Design the link between crank and piston of a 25.4 cc two-stroke running at 7,500 rpm. The crank pin carries a needle cage of 14 mm outside diameter, and the piston pin, 52 mm away, one of 11 mm; both cages are nominally 10 mm long and roll directly on this part. The crank webs stand 10 mm apart and are pressed together round the finished part. Combustion pushes with up to 3.2 kN. Lubrication is only the oil in the fuel mixture, and the yearly need is 30,000.

Since the crank is pressed together round it, the big end can be a closed ring with no cap or bolts. The needles roll straight on the eyes, which therefore need a hard, ground surface over a tough core. I forge the rod in 16MnCr5 with stock on its end faces, mill these to width, bore it, case-harden it to 60 HRC and grind the eyes to 14 and 11 mm.

The ends are 9.6 mm wide, leaving 0.2 mm to each web. Their outsides, 21 and 17 mm at the parting, lean in by 5 degrees so that the forging leaves its dies. At the faces this leaves walls of 3.1 and 2.6 mm.

The big end needs its own way in for oil: the cage nearly fills the space between the webs, and the 0.2 mm gaps alone would let in too little of the mixture for needles at 7,500 rpm. Each face of the big end therefore has a slot 3 mm wide and 1.5 mm deep, straight across the eye at right angles to the shank, where the needles press least. The cage's end rings are about 1 mm wide, so a slot only 1 mm deep would barely reach the needles. Between the two slots, 6.6 mm of the eye's width still carries them. I mill the slots before hardening, and brush their edges round once the eye is ground.

The shank is 5 mm thick and tapers from 12 mm wide at the crank to 9 mm at the piston, which saves moving mass. Its smallest section is about 46 mm², so 3.2 kN gives 70 MPa.

CAD program (CadQuery, mm):

```python
"""Connecting rod."""

import cadquery as cq

CONROD_L = 52
BIG_END = 14
SMALL_END = 11
CONROD_T = 9.6
OIL_SLOT_W = 3
OIL_SLOT_DEPTH = 1.5  # reaches past the cage's end ring to the needles

big_boss = cq.Workplane("XY").circle((BIG_END + 7) / 2).extrude(CONROD_T / 2, both=True, taper=5)
small_boss = (
    cq.Workplane("XY", origin=(-CONROD_L, 0, 0))
    .circle((SMALL_END + 6) / 2)
    .extrude(CONROD_T / 2, both=True, taper=5)
)
web = (
    cq.Workplane("XY")
    .polyline([(-CONROD_L, -4.5), (0, -6), (0, 6), (-CONROD_L, 4.5)])
    .close()
    .extrude(2.5, both=True, taper=5)
)

result = (
    big_boss.union(small_boss)
    .union(web)
    .faces(">Z")
    .workplane(origin=(0, 0, 0))
    .hole(BIG_END)
    .faces(">Z")
    .workplane(origin=(-CONROD_L, 0, 0))
    .hole(SMALL_END)
)

# Oil slots across both faces of the big end; their edges are brushed round after grinding
for side in (1, -1):
    oil_slot = cq.Workplane("XY", origin=(0, 0, side * CONROD_T / 2)).box(
        OIL_SLOT_W, BIG_END + 8, 2 * OIL_SLOT_DEPTH
    )
    result = result.cut(oil_slot)
```
